The rear of a robot's cast wrist is open, with a small motor's encoder and two plugged leads standing out of it. A cover must keep coolant off them while the wrist swings between the cheeks of a fork.

Take the centre of the rear face as datum, X to the sides, Y up, Z rearward.

- Face: 62 wide (X) by 84 high (Y), corner radius 12 mm. The pitch axis lies 30 mm in front of it, along X.
- M4 threads at (−21.5, −32.5), (−21.5, 32.5) and (21.5, 32.5).
- A steel ring at each screw, 8 mm across and 1 mm thick, keeps the cover 1 mm off the face. A foam seal, 1.6 mm thick when free, is squeezed into that gap.
- Encoder: 36 mm round, centred, 22 mm proud.
- The leads bend back below the centre, near Y −12, and reach 36 mm.
- The fork leaves 68 mm between its cheeks. Its rear wall is at least 84 mm from the pitch axis, and a plug in it comes as close as 83.4 mm.
- 1,500 a year.

Room is needed mostly low down, where the leads bend. The hood is therefore 44 mm high at Y −26 and slopes to about 10 mm at the upper edge, just clearing the encoder on the way. Its sides follow the 62 × 84 mm face, so it passes between the cheeks with 3 mm each side.

The lower rear corner comes closest to the fork. Left sharp, it would swing at about 83.5 mm from the pitch axis and touch the plug at 83.4. A 9 mm radius on the outer edges brings it to about 82 mm.

PC-ABS, injection moulded, suits this closed, curved shape at 1,500 a year. The wall is 2.5 mm, and the sides have draft so that the hood leaves the mould straight.

Three 9 mm wells lead down to 3 mm floors with 4.5 mm holes. The screws thus clamp close to the seal and not through a tall hollow shell.

The part in build123d (millimetres):

```python
"""Wrist cover. Its rim lies on z = 0, which is 1 mm behind the wrist's rear face."""

import math
from build123d import *

DRAFT = math.tan(math.radians(1.2))
COVER_WALL, COVER_SEAT = 2.5, 3  # moulded wall, and the floor under a screw head
SHIM = 1
CLEAR = {3: 3.4, 4: 4.5, 5: 5.5, 6: 6.6, 8: 9}
HOOK_THICK = 1.6
WRIST_HALF, WRIST_DEEP, WRIST_EDGE = 31, 42, 12
WRIST_COVER_HIGH = 44
WRIST_SCREWS = [(21.5, -32.5), (21.5, 32.5), (-21.5, 32.5)]
HOOD_SCREWS = [(-y, z) for y, z in WRIST_SCREWS]
WAYS = {"+X": (1, 0, 0), "-X": (-1, 0, 0), "+Y": (0, 1, 0), "-Y": (0, -1, 0), "+Z": (0, 0, 1), "-Z": (0, 0, -1)}


def across(axis, level):
    return {"X": Plane.YZ.offset(level), "Y": Plane.XZ.offset(-level), "Z": Plane.XY.offset(level)}[axis]


def oblong(u0, u1, v0, v1, r):
    return [(u0 + r, v0 + r, r), (u1 - r, v0 + r, r), (u1 - r, v1 - r, r), (u0 + r, v1 - r, r)]


def arcs(circles, inset):
    """For a band laid anticlockwise round the circles: each arc as a function from 0 to 1, with its angle."""
    normals = [math.atan2(b[1] - a[1], b[0] - a[0]) - math.acos((a[2] - b[2]) / math.dist(a[:2], b[:2])) for a, b in zip(circles, circles[1:] + circles[:1])]
    for k, (u, v, r) in enumerate(circles):
        start, sweep = normals[k - 1], (normals[k] - normals[k - 1]) % math.copysign(2 * math.pi, r)
        yield (lambda f, u=u, v=v, r=r - inset, a=start, s=sweep: Vector(u + r * math.cos(a + f * s), v + r * math.sin(a + f * s))), sweep


def band(circles, inset=0):
    """The face inside a band of arcs and tangents."""
    if len(circles) == 1:
        return Pos(*circles[0][:2]) * Face(Wire.make_circle(circles[0][2] - inset))
    bends, edges = [arc for arc, _ in arcs(circles, inset)], []
    for arc, following in zip(bends, bends[1:] + bends[:1]):
        edges += [Edge.make_three_point_arc(arc(0), arc(0.5), arc(1)), Edge.make_line(arc(1), following(0))]
    return Face(Wire(edges))


def lofted(axis, rows, ruled=True):
    """A solid through rows of (level, circles, inset)."""
    return Solid.make_loft([across(axis, level) * band(circles, inset).outer_wire() for level, circles, inset in rows], ruled)


def drafted(axis, circles, parting, *ends, inset=0, edge=0):
    """The outline drawn from its parting to one end or two, with draft, and the ends' edges rounded."""
    solid = lofted(axis, [(level, circles, inset + DRAFT * abs(level - parting)) for level in sorted((parting, *ends))])
    return solid.fillet(edge, [e for level in ends for e in edges_at(solid, axis, level)]) if edge else solid


def edges_at(shape, axis, level):
    return [e for e in shape.edges() if all(abs(getattr(e @ f, axis) - level) < 1e-3 for f in (0, 0.4, 1))]


def prism(axis, circles, start, end, inset=0):
    return Solid.extrude(across(axis, start) * band(circles, inset), Vector(WAYS["+" + axis]) * (end - start))


def hook_mouth(hooks):
    """The corners of a hook's mouth, from the ramp on its toe to the cover's rim."""
    ledge, way = -SHIM - hooks.ledge, math.copysign(1, hooks.tip - hooks.back)
    return [(hooks.tip, ledge - 0.6), (hooks.tip - way, ledge), (hooks.throat, ledge), (hooks.throat, 0)]


def hook(hooks, u, top):
    """A drafted rib from the shell down past the rim, where its toe passes behind a ledge."""
    sole, way = -SHIM - hooks.ledge - hooks.toe, math.copysign(1, hooks.tip - hooks.back)
    far = hooks.tip + 12 * way
    corners = [(hooks.back, sole), (hooks.tip, sole), *hook_mouth(hooks), (far, 0), (far, top), (hooks.back - way * DRAFT * (top - sole), top)]
    return Solid.make_loft([Wire.make_polygon([(u + side * (HOOK_THICK + DRAFT * z) / 2, v, z) for v, z in corners]) for side in (-1, 1)], True)


def moulded(outside, inside, screws, well, hooks=None, scallop=0, webs=(), hole=CLEAR[4]):
    """A cover's shell, with a sunk boss for each M4 screw; a scallop opens the wells so far toward +y."""
    ribs = [hook(hooks, u, 62) for u in hooks.at] if hooks else []
    with BuildPart() as room:
        add(inside)
        for u, v in screws:
            add(drafted("Z", [(u, v + out, well / 2 + 2 + 62 * DRAFT) for out in sorted({0, scallop})], 62, -3), mode=Mode.SUBTRACT)
        for rib in (*ribs, *webs):
            add(rib, mode=Mode.SUBTRACT)
    add(outside)
    add(room.part, mode=Mode.SUBTRACT)
    for rib in ribs:
        add(rib.split(Plane.XY, Keep.BOTTOM))
    for u, v in screws:
        add(drafted("Z", [(u, v + out, well / 2 + 60 * DRAFT) for out in sorted({0, scallop})], COVER_SEAT + 60, COVER_SEAT), mode=Mode.SUBTRACT)
        add(prism("Z", [(u, v, hole / 2)], -1, COVER_SEAT), mode=Mode.SUBTRACT)


def wrist_hood(wall=0):
    hood = (drafted("Z", oblong(-WRIST_HALF, WRIST_HALF, -WRIST_DEEP, WRIST_DEEP, WRIST_EDGE), -bool(wall), 60, inset=wall)
            & prism("X", [(-26, WRIST_COVER_HIGH - 50, 50), (30, -30, 40)], -40, 40, inset=wall)).solid()
    rim = [e for e in hood.edges() if min((e @ f).Z for f in (0, 1)) > 1 and not (abs((e @ 0.5).X) < 1 and abs((e @ 0.5).Y) < 30)]
    return hood.fillet(9 - wall, rim)


with BuildPart() as cover:
    moulded(wrist_hood(), wrist_hood(COVER_WALL), HOOD_SCREWS, 9)

result = cover.part
```
